The lift ram of a pallet stacker stands upright on the truck's base plate. This part closes its lower end, lets the oil in and passes the ram's force to the plate. Heights are from the plate's top.

- Base plate: 12 mm thick, with a 20.5 mm locating hole on the ram's axis.
- Barrel: steel tube, 60 mm outside and 50 inside, starting at height 52. Its lower end is bevelled at 30 degrees, down to a 1 mm land at the bore. The joint must be tight and permanent.
- Piston: flat underneath, 49.7 mm across; it comes to rest on this part at height 64.
- Oil enters from the rear at height 18, through a safety valve with an M16 x 1.5 thread 12 mm long and a 22 mm sealing face.
- Pressure: 180 bar at most, proof test 270 bar. Downward force 35 kN.
- Oil must reach the whole piston when it lifts off.
- Yearly need: 800.

All the main faces are round and share one axis, so this is a turned piece, in S355 because it is welded to the barrel. A 20 mm spigot drops into the plate's hole, and the 60 mm body spreads 35 kN at about 14 MPa.

At the top a 49.9 mm spigot reaches 12 mm into the barrel. It centres the tube, backs the weld and is the piston's rest. Below it a bevel forms half of a 60 degree V with a 2 mm root, so the weld goes through the wall.

The port has a 24 mm spot face for the valve's seal and a thread 14 mm deep. Its upper edge is almost 18 mm below the weld groove, which keeps heat and distortion away. An 8 mm passage meets a 10 mm bore from above. A recess 36 mm wide and 2 mm deep lets oil spread beneath the resting piston.

The part in CadQuery (millimetres):

```python
"""Ram base. Heights count from the floor: the base plate's top is at z = 88. The rear is -x."""

import math
import cadquery as cq

CLEARANCE = 26  # under legs and forks
LEG_HEIGHT = 50
LEG_TOP = CLEARANCE + LEG_HEIGHT
BASE_T = 12
BASE_TOP = LEG_TOP + BASE_T
RAM_BORE = 50
RAM_D = 60
RAM_SPIGOT, PORT_Z, PORT_D, BARREL_Z, PISTON_Z = 20, 106, 16, 140, 152
WELD_LAND, WELD_GAP, WELD_ANGLE = 1, 2, 30  # V groove between base and barrel, backed by the spigot (ISO 9692-1)
PORT_FACE, PORT_THREAD, PORT_PASSAGE, RAM_RISER = (24, 3), 14, 8, (10, PISTON_Z - PORT_Z + 5)
RAM_SUMP = (36, 2)  # lets the oil under the seated piston


def drill(at, diameter, depth, point=True):
    """The room that a drill takes along -y of a plane; its point lies beyond the depth."""
    tip = diameter * 0.3 if point else 0
    return (
        cq.Workplane(at)
        .polyline([(0, 0), (0, -depth - tip), (diameter / 2, -depth), (diameter / 2, 0)])
        .close()
        .revolve(360, (0, 0), (0, 1))
    )


def tapped(at, size, pitch, depth):
    """A blind thread, and the tap drill three pitches beyond it."""
    return drill(at, size, depth, point=False).union(drill(at, round(size - pitch, 1), depth + 3 * pitch))


WELD_ROOT = RAM_BORE + 2 * WELD_LAND
WELD_BEVEL = (RAM_D - WELD_ROOT) / 2 * math.tan(math.radians(WELD_ANGLE))
SPIGOT_R = (RAM_BORE - 0.1) / 2
RAM_BASE = [
    (0, LEG_TOP + 2),
    (RAM_SPIGOT / 2 - 1, LEG_TOP + 2),
    (RAM_SPIGOT / 2, LEG_TOP + 3),
    (RAM_SPIGOT / 2, BASE_TOP),
    (RAM_D / 2, BASE_TOP),
    (RAM_D / 2, BARREL_Z - WELD_GAP - WELD_BEVEL),
    (WELD_ROOT / 2, BARREL_Z - WELD_GAP),
    (WELD_ROOT / 2, BARREL_Z),
    (SPIGOT_R, BARREL_Z),
    (SPIGOT_R, PISTON_Z - 1),
    (SPIGOT_R - 1, PISTON_Z),
    (0, PISTON_Z),
]
TOP = cq.Plane(origin=(0, 0, PISTON_Z), xDir=(1, 0, 0), normal=(0, -1, 0))
RIM = cq.Plane(origin=(-RAM_D / 2, 0, PORT_Z), xDir=(0, 0, 1), normal=(0, -1, 0))
PORT = cq.Plane(origin=(PORT_FACE[1] - RAM_D / 2, 0, PORT_Z), xDir=(0, 0, 1), normal=(0, -1, 0))

base = (
    cq.Workplane("XZ")
    .polyline(RAM_BASE)
    .close()
    .revolve(360, (0, 0), (0, 1))
    .cut(drill(TOP, *RAM_RISER))
    .cut(drill(TOP, *RAM_SUMP, point=False))
)

# M16 x 1.5 port, ISO 9974
base = (
    base.cut(drill(RIM, *PORT_FACE, point=False))
    .cut(tapped(PORT, PORT_D, 1.5, PORT_THREAD))
    .cut(drill(RIM, PORT_PASSAGE, RAM_D / 2 - 1))
)

result = base
```
